On an inspection robot, each end camera sits on an upright 12 mm post, and the post needs a foot on a steel C-rail. The rail is 28 mm wide with a 14 mm slot, and takes M4 nuts anywhere along it. Measured from the rail's top, the post's shoulder stands 37 mm up and its M10 thread reaches 22 mm down from there; the camera with its clamp weighs 0.8 kg, 112 mm up and 54 mm to one side. Students turn the camera by hand, which must not unscrew the post, and the robot shakes as it drives; six feet a year, outdoors.

I mill the foot from 6061 flat bar in one piece, because a separate socket and base would add a joint that could work loose.

The block is 20 × 20 mm and 29 high. The post's thread ends 15 mm above the rail, so 14 mm of it is engaged, 1.4 diameters. The hole is threaded 17 mm deep, which leaves 3 mm to spare under the post. A cross screw, M4, bears on the post's thread 21 mm up and stops it from turning with the camera.

The base is 40 mm long, 4 thick and as wide as the block, so it rests on both lips of the rail with 3 mm each. Its two M4 holes are 30 mm apart along the slot, which puts a 9 mm washer just clear of the block. A shallow window, 2 mm deep, is sunk in two sides and leaves 3 mm of wall round the thread.

The model, in FreeCAD:

```python
"""Rod foot."""

import FreeCAD as App
import Part
from FreeCAD import Vector

PITCH = {3: 0.5, 4: 0.7, 5: 0.8, 6: 1.0, 8: 1.25, 10: 1.5}
CLEAR = {3: 3.4, 4: 4.5, 5: 5.5, 6: 6.6, 8: 9.0}
RUN_OUT = 3                    # pitches drilled under a blind thread
TAP_DEPTH = 9
FOOT_W, FOOT_H, FOOT_L, FOOT_T, FOOT_HOLES = 20, 29, 40, 4, 30
FOOT_WINDOW, FOOT_WINDOW_Z, FOOT_WINDOW_DEPTH, FOOT_WINDOW_R = 13, 19, 2, 2
FOOT_TAP_DEPTH, LOCK_SCREW_Z = 17, 21
ROD_THREAD = 10
PX = Vector(1, 0, 0)
PZ = Vector(0, 0, 1)
NZ = Vector(0, 0, -1)
BOTH = (-1, 1)


def pair(span, centre=(0, 0)):
    return [(centre[0] + i * span / 2, centre[1]) for i in BOTH]


def lifted(points, z):
    return [(x, y, z) for x, y in points]


def holes(shape, points, along, d, depth):
    for p in points:
        shape = shape.cut(Part.makeCylinder(d / 2, depth, Vector(*p), along))
    return shape


def tapped(shape, points, along, size, depth=TAP_DEPTH):
    """Blind threads, with the tap drill's run-out under them."""
    shape = holes(shape, points, along, size, depth)
    return holes(shape, points, along, size - PITCH[size], depth + RUN_OUT * PITCH[size])


foot = Part.makeBox(FOOT_L, FOOT_W, FOOT_T, Vector(-FOOT_L / 2, -FOOT_W / 2, 0))
foot = foot.fuse(Part.makeBox(FOOT_W, FOOT_W, FOOT_H, Vector(-FOOT_W / 2, -FOOT_W / 2, 0)))
foot = foot.removeSplitter()
for s in BOTH:
    window = Part.makeBox(
        FOOT_WINDOW, FOOT_WINDOW_DEPTH, FOOT_WINDOW,
        Vector(-FOOT_WINDOW / 2,
               s * (FOOT_W - FOOT_WINDOW_DEPTH) / 2 - FOOT_WINDOW_DEPTH / 2,
               FOOT_WINDOW_Z - FOOT_WINDOW / 2))
    corners = [e for e in window.Edges if abs(e.Length - FOOT_WINDOW_DEPTH) < 1e-6]
    foot = foot.cut(window.makeFillet(FOOT_WINDOW_R, corners))
foot = tapped(foot, [(0, 0, FOOT_H)], NZ, ROD_THREAD, FOOT_TAP_DEPTH)
foot = holes(foot, lifted(pair(FOOT_HOLES), 0), PZ, CLEAR[4], FOOT_T)
foot = holes(foot, [(-FOOT_W / 2, 0, LOCK_SCREW_Z)], PX, 4, FOOT_W / 2)

result = foot
Part.show(result)
```
